- Ties the two posts of a loader's column together, so that they resist sideways push as a frame.
- The posts are steel tubes, 100 deep front to back, with 8 mm corner radii. Their facing sides are 680 apart.
- Two members per column, centred 385 and 930 above the posts' feet: 120 a year.
- Worst load: when the carriage runs into its end stop, each end of the lower member sees about 2.7 kN m, bending it up and down.
- Blanks on a sliding tray pass below; the space from 160 under the lower member's centre must stay free.
- The column is welded, then powder coated in an oven; coolant mist in use.

Bending up and down at both ends asks for a section with its material at top and bottom. A 100 x 70 x 3 tube in S235, laid flat, has a section modulus of about 22,000 mm³, so 2.7 kN m gives some 123 MPa. That is about half of yield in a load that should be rare.

It is sawn square to 680 and welded between the posts. Its 100 width matches their depth, so front and rear come out flush. The price is that the side walls meet the posts' rounded corners, where the weld has to fill a flared gap; top and bottom walls land mostly on flat metal.

Welding closes both ends. Air trapped inside would expand in the paint oven and blow through the weld or the coating, so a 6.6 mm vent is drilled in the middle of the underside, where it also drains and stays out of sight.

CAD program (build123d, mm):

```python
"""Cross member."""

from functools import cache
from build123d import *

UP = Vector(0, 0, 1)
ON_BASE = (Align.CENTER, Align.CENTER, Align.MIN)
CABINET_W = 820
TUBE = 70
TUBE_WALL = 3
LEG_X = (CABINET_W - TUBE) / 2
POST = (70, 100)
POST_R = 8


def holes(points, way, d, depth):
    """Plain holes that start at the points and run along way."""
    with Locations(*[Plane(p, z_dir=way).location for p in points]):
        Cylinder(d / 2, depth, align=ON_BASE, mode=Mode.SUBTRACT)


def tube_section(plane, width, height, wall, radius):
    with BuildSketch(plane) as section:
        RectangleRounded(width, height, radius)
        RectangleRounded(width - 2 * wall, height - 2 * wall, radius - wall, mode=Mode.SUBTRACT)
    return section.sketch


@cache
def make_cross_member():
    with BuildPart() as member:
        extrude(tube_section(Plane.YZ, POST[1], POST[0], TUBE_WALL, POST_R), LEG_X - POST[0] / 2, both=True)
        holes([Vector(0, 0, -POST[0] / 2)], UP, 6.6, TUBE_WALL)  # vent
    return member.part


result = make_cross_member()
```
